- One plate closes each end of a magnet rotor. It stops the magnets lengthwise and gives up material for balancing.
- Shaft seat: 26.05 mm across, steel. At the rear it runs on 4 mm past the magnets. At the front it ends 3 mm ahead of them, at a shoulder 31 mm across with a relief groove 1.3 mm wide at its foot.
- Magnets: brittle, inner radius 22 mm, outer radius 25.5 mm, ends flush with their steel core.
- The rotor is pushed through a stator bore of 53 mm at assembly.
- The plate must not short the magnets' flux at their ends.
- Rotor: 1.8 kg, up to 5,250 rpm, about 130 °C when hot. Grade G2.5 allows it some 8 g mm of unbalance.
- 3,000 a year.

The plate must be heavy enough to balance with and must not be magnetic. Brass is both, and it drills cleanly.

At 51 mm across, it covers the magnets' ends fully and still passes the 53 mm stator bore with 1 mm all round. It is 3 mm thick, which fills the room between the front shoulder and the core. A 5 mm hole drilled through at radius 18.5 takes out 0.5 g, or about 9 g mm, so one hole corrects more than the whole allowance of 8 g mm. It reaches from radius 16 to 21, so the drill clears the shoulder, and its point runs out into the steel core and not into the magnets.

The bore is 26.00 mm, a press of 0.05 mm on the shaft. Brass grows more than steel, and at 130 °C about 0.025 mm of that, or half, is lost. The other half still holds the plate, and the magnets' epoxy bonds it to the core as well.

It is turned from bar with small chamfers at bore and rim. Both faces are alike, so the same piece serves either end.

The part in FreeCAD (millimetres):

```python
"""Balance plate. Stops the magnets at each end, and is drilled as balancing asks."""

import FreeCAD as App
import Part
from FreeCAD import Vector

BREAK = 0.3
CORE_BORE = 26
BALANCE_T = 3
BALANCE_D = 51


def ring_section(bore, outside, start, end, inner, outer):
    """The half section of a ring, with chamfers at its bore and at its rim."""
    a, b = bore / 2, outside / 2
    points = [(a, start + inner), (a + inner, start), (b - outer, start), (b, start + outer), (b, end - outer), (b - outer, end), (a + inner, end), (a, end - inner)]
    return Part.Face(Part.makePolygon([Vector(r, 0, z) for r, z in points + points[:1]]))


bore = CORE_BORE
outside = BALANCE_D
length = BALANCE_T
inner = BREAK
outer = BREAK

result = ring_section(bore, outside, 0, length, inner, outer).revolve(Vector(0, 0, 0), Vector(0, 0, 1), 360)
Part.show(result)
```
